On a strap winch's drum, the side away from the gear needs a wall that keeps the turns of strap in line. Take the plane that touches the strap's edge as zero, and count outward.

- The drum's hub is a steel tube, 19.05 mm across, that passes through and carries the wall.
- The frame's side is at 16.1 mm.
- A 14.3 mm shaft runs parallel to the hub, 76.5 mm away. From 11.1 mm outward it lies in a bush, 20.4 mm across.
- The strap is 50 mm wide and winds up to 104 mm across.
- A strap anchor, 9.5 mm across, is pushed through from outside. Its centre must be free to move from 15.0 to 16.3 mm from the hub's axis, as straps differ in thickness.

The strap's edge pushes lightly, and the gear drives the other wall. But the strap pulls the drum round with up to 119 N m. What friction doesn't pass to the hub, the anchor puts on the two walls, about half on each. Wet, salty and sandy. We build 50,000 winches a year, with one each.

This wall guides the strap and holds one end of the anchor. At worst the anchor brings it half of the 119 N m, or 60 N m, which is 6.3 kN at the hub's radius of 9.5 mm. Three quarters of the way round the hub, the sheet has 45 x 2.28 = 103 mm² to take that, so the shear is 61 MPa. S235 yields in shear at about 136 MPa, so sheet of 2.28 mm is enough. It is blanked, dished and pierced, welded to the hub, and powder coated with the drum.

At 128 mm across it stands 12 mm above the largest roll, and still clears the neighbouring shaft by 5.4 mm and its bush by 2.3 mm.

The disc is flat to 39 mm radius and then curves outward on a 37 mm radius. At the rim it has opened by nearly 10 mm, which leads a strap that comes in askew back onto the roll. The curve also stiffens the thin rim. Its back stays about 3 mm off the frame.

The hub's hole is 19.3 mm. A slot 9.8 mm wide runs out of it, so the anchor can slide in until the strap's loop lies on the hub. The slot interrupts the seat on the hub, so the weld goes about three quarters round.

The part in FreeCAD (millimetres):

```python
"""Left flange. The anchor tube is pushed through its slot, into the strap's loop."""

from math import cos, radians, sin

import FreeCAD as App
import Part
from FreeCAD import Vector

INCH = 25.4


def polar(r, angle):
    return Vector(r * cos(radians(angle)), 0, r * sin(radians(angle)))


HUB_D = 3 / 4 * INCH
HUB_HOLE = 19.3
FLANGE_D = 128
FLANGE_T = 2.28
DISH_FLAT, DISH_R, DISH_ANGLE = 39, 37, 46
RECESS_DEPTH = 3.6
STRAP_T = 0.75
ANCHOR_SLIDE = 1.3
ANCHOR_TUBE_D = 3 / 8 * INCH
ANCHOR_SLOT = 9.8
ANCHOR_R = (HUB_D + ANCHOR_TUBE_D) / 2 + STRAP_T
ANCHOR_OUT = ANCHOR_R + ANCHOR_SLIDE


def dish_section(side):
    """One face of the dished flange, from the axis outward: the strap's side (0) or the back (1)."""
    t = side * FLANGE_T
    centre = Vector(DISH_FLAT, 0, DISH_R)
    middle = centre + polar(DISH_R - t, -90 + DISH_ANGLE / 2)
    end = centre + polar(DISH_R - t, -90 + DISH_ANGLE)
    return [Vector(0, 0, t), Vector(DISH_FLAT, 0, t), middle, end]


front, back = (dish_section(side) for side in (0, 1))

section = Part.Wire([
    Part.LineSegment(front[0], front[1]).toShape(),
    Part.Arc(front[1], front[2], front[3]).toShape(),
    Part.LineSegment(front[3], back[3]).toShape(),
    Part.Arc(back[3], back[2], back[1]).toShape(),
    Part.LineSegment(back[1], back[0]).toShape(),
    Part.LineSegment(back[0], front[0]).toShape(),
])
disc = Part.Face(section).revolve(Vector(0, 0, 0), Vector(0, 0, 1), 360)
disc = disc.common(Part.makeCylinder(FLANGE_D / 2, FLANGE_D / 2))

hub_hole = Part.makeCylinder(HUB_HOLE / 2, RECESS_DEPTH + FLANGE_T)

# The slot runs out from the axis, inside the hub hole
r = ANCHOR_SLOT / 2
outline = Part.Wire([
    Part.LineSegment(Vector(0, -r, 0), Vector(ANCHOR_OUT, -r, 0)).toShape(),
    Part.Arc(Vector(ANCHOR_OUT, -r, 0), Vector(ANCHOR_OUT + r, 0, 0), Vector(ANCHOR_OUT, r, 0)).toShape(),
    Part.LineSegment(Vector(ANCHOR_OUT, r, 0), Vector(0, r, 0)).toShape(),
    Part.LineSegment(Vector(0, r, 0), Vector(0, -r, 0)).toShape(),
])
anchor_slot = Part.Face(outline).extrude(Vector(0, 0, RECESS_DEPTH + FLANGE_T))

result = disc.cut(hub_hole).cut(anchor_slot)
Part.show(result)
```
